When a centrifuge's lid is unlocked, two of these springs raise it, so that a user with tubes in one hand need not lift it.

- The lid's weight turns it down with an estimated 0.5 N m when shut. The pair should exceed this by 10 to 50%.
- The lid opens 80°, and the springs must still press lightly there.
- Each spring sits on a 5.9 mm hinge pin, in a space 14.5 mm long between a damper and a hinge lug.
- Fixed support: a ramp that rises forward at 35°. Its plane passes under the pin's axis, 5.05 mm from it, and it carries from 10 to 13 mm in front of the axis.
- Moving support: the lid's flat underside, 11 mm above the axis when shut, starting 3.5 mm in front of it.
- Damp from wiping can reach the hinge.
- 40,000 springs a year.

Turning a lid about a pin is work for a torsion spring wound round that pin. It is coiled from 1.5 mm spring steel wire, which needs a coating against the damp.

With 7.5 turns at 8.6 mm mean diameter, the rate is 206,000 x 1.5⁴ / (64 x 8.6 x 7.5) = 253 N mm/rad. The spring is made 84° open. Shutting the lid winds it by that angle, 1.47 rad, so two give 2 x 253 x 1.47 = 740 N mm, nearly half more than the lid's weight needs. After 80° of opening, 4° of preload remain.

Shut, the wire is bent to 32 x 370 / (π x 1.5³) = 1,120 MPa, which hard-drawn spring wire stands.

The coil is 13.5 mm long, with 0.1 mm between turns, and fits the 14.5 mm space. Wound up, it still has 7.1 mm inside, so it does not bind on the pin. Both legs are 12 mm long and reach their supports. The same spring serves both sides.

CAD program (build123d, mm):

```python
"""Lid spring, drawn wound up as with the lid shut. A torsion coil about z, the pin's axis; both legs point to -y, forward up the ramp.

Do not coil it to this shape: unloaded, the leg at z = 0, which lifts the lid, stands 84 degrees further round, towards +x.
"""

from build123d import *

COIL_WIRE = 1.5
COIL_R = 4.3
COIL_TURNS = 7.5
COIL_PITCH = 1.6
COIL_LEG = 12

with BuildPart() as spring:
    with BuildLine():
        coil = Helix(COIL_PITCH, COIL_PITCH * COIL_TURNS, COIL_R)
        legs = [Line(coil @ 0 - (0, COIL_LEG, 0), coil @ 0), Line(coil @ 1, coil @ 1 - (0, COIL_LEG, 0))]
    with BuildSketch(Plane(legs[0] @ 0, z_dir=legs[0] % 0)):
        Circle(COIL_WIRE / 2)
    sweep(is_frenet=True)

result = spring.part
```
